The upper arm of an inflatable robot is a cloth cover that takes all the load. A bladder inside keeps the air in. It is made in two halves; this is the half with the air ports.

- Datum: the first of two parallel hinge lines, 335 mm apart. At each, two flat faces at 36° to the arm's axis close the cover.
- The cover's inside radius is 60.5 mm near the first hinge and 55.5 mm near the second.
- The halves meet in the plane through the arm's axis, square to the hinges.
- Two ports with 6 mm stems leave at 208 and 228 mm, 35° and 15° round from this half's crown, towards the inside of the elbow's bend.
- Pressure is 3.5 bar, indoors.
- The finished bladder is rolled up and passed through a 90 mm opening.
- Our welding jaws make a 5 mm seam and must reach it from both sides.
- Five a year.

The cover carries the load, so the bladder only has to seal and give. It is polyurethane film on a stretch knit, 0.4 mm in all, soft enough to roll up for the 90 mm opening. The film faces inward, so the two halves weld film on film.

The half is a trough 59.3 mm deep with a flat 5 mm flange all round. The flange stands outward, where both jaws can reach it. Next to it the sides rise straight for 24 mm before they curve over. Across its width the trough measures about 185 mm, against 190 mm of cover, so it stretches by 3% and then leans on the cloth. Seen from the crown, each end narrows to a point between two faces at 36° to the axis, like the cover's.

Both port holes are in this half, so the ports are welded in while it lies open. Five a year suit shaping over a simple block and trimming round the flange.

The part in OpenSCAD (millimetres):

```openscad
// Upper bladder A.

$fn = 96;

UPPER_LENGTH = 335;
CLOTH = 0.5;  // coated polyester sailcloth
FILM = 0.4;
WELD = 5;  // every bladder seam is a flat flange that stands outward, film on film, between two jaws that both stay outside
BLADDER_INSET = 1.5;  // a link bladder's outside below its chisel faces' outside
PUNCH_START = 2;  // before and past the inside of a wall
PUNCH_REACH = 9;

// The end of a link: its radius and the slope of its two faces.
UPPER_CHISEL = [61, 36];
ELBOW_CHISEL = [56, 36];

UPPER_BLADDER = [[0, 59.3], [125, 59.3], [238, 55.5], [245, 54.3], [335, 54.3]];  // x, radius
PORT_STEM = 6;
UPPER_PORTS = [[208, 305], [228, 285]];  // x, angle about the link's axis

eps = 0.01;

// How far a chisel's face lies from the hinge, at a distance y from the link's axis.
function chisel_x(chisel, inset, y) =
    (CLOTH + inset) / sin(chisel[1]) + y / tan(chisel[1]);

// The space between the chisel faces of both ends.
module chisel_ends(inset) {
    side = [
        [chisel_x(UPPER_CHISEL, inset, 0), 0],
        [chisel_x(UPPER_CHISEL, inset, UPPER_CHISEL[0]), UPPER_CHISEL[0]],
        [UPPER_LENGTH - chisel_x(ELBOW_CHISEL, inset, ELBOW_CHISEL[0]), ELBOW_CHISEL[0]],
        [UPPER_LENGTH - chisel_x(ELBOW_CHISEL, inset, 0), 0]
    ];
    polygon(concat(side, [for (i = [2, 1]) [side[i][0], -side[i][1]]]));
}

// The bladder's outline in the plane of its seam, drawn in all round.
module outline(back) {
    rows = UPPER_BLADDER;
    intersection() {
        polygon(concat(
            [for (row = rows) [row[0], row[1] - back]],
            [for (i = [len(rows) - 1 : -1 : 0]) [rows[i][0], back - rows[i][1]]]
        ));
        chisel_ends(BLADDER_INSET + back);
    }
}

module bladder_body(inset) {
    rotate([0, 90, 0])
        rotate_extrude($fn = 360)
            polygon(concat(
                [[0, 0]],
                [for (row = UPPER_BLADDER) [row[1] - inset, row[0]]],
                [[0, UPPER_LENGTH]]
            ));
}

// What of the body lies over the outline, inside the weld.
module pocket(inset, above = 0) {
    size = 70;
    intersection() {
        bladder_body(inset);
        translate([0, 0, -size])
            linear_extrude(size + above)
                outline(WELD + inset);
    }
}

// A hole square to the wall.
module punch(x, angle, diameter) {
    radius = lookup(x, UPPER_BLADDER);
    slope = atan(lookup(x + 1, UPPER_BLADDER) - radius);
    rotate([angle, 0, 0])
        translate([x, radius - FILM, 0])
            rotate([-90, 0, slope])
                translate([0, 0, -PUNCH_START])
                    cylinder(d = diameter, h = PUNCH_START + PUNCH_REACH);
}

difference() {
    union() {
        // flange
        translate([0, 0, -FILM])
            linear_extrude(FILM)
                outline(0);
        pocket(0);
    }
    pocket(FILM, eps);
    for (port = UPPER_PORTS)
        punch(port[0], port[1], PORT_STEM);
}
```
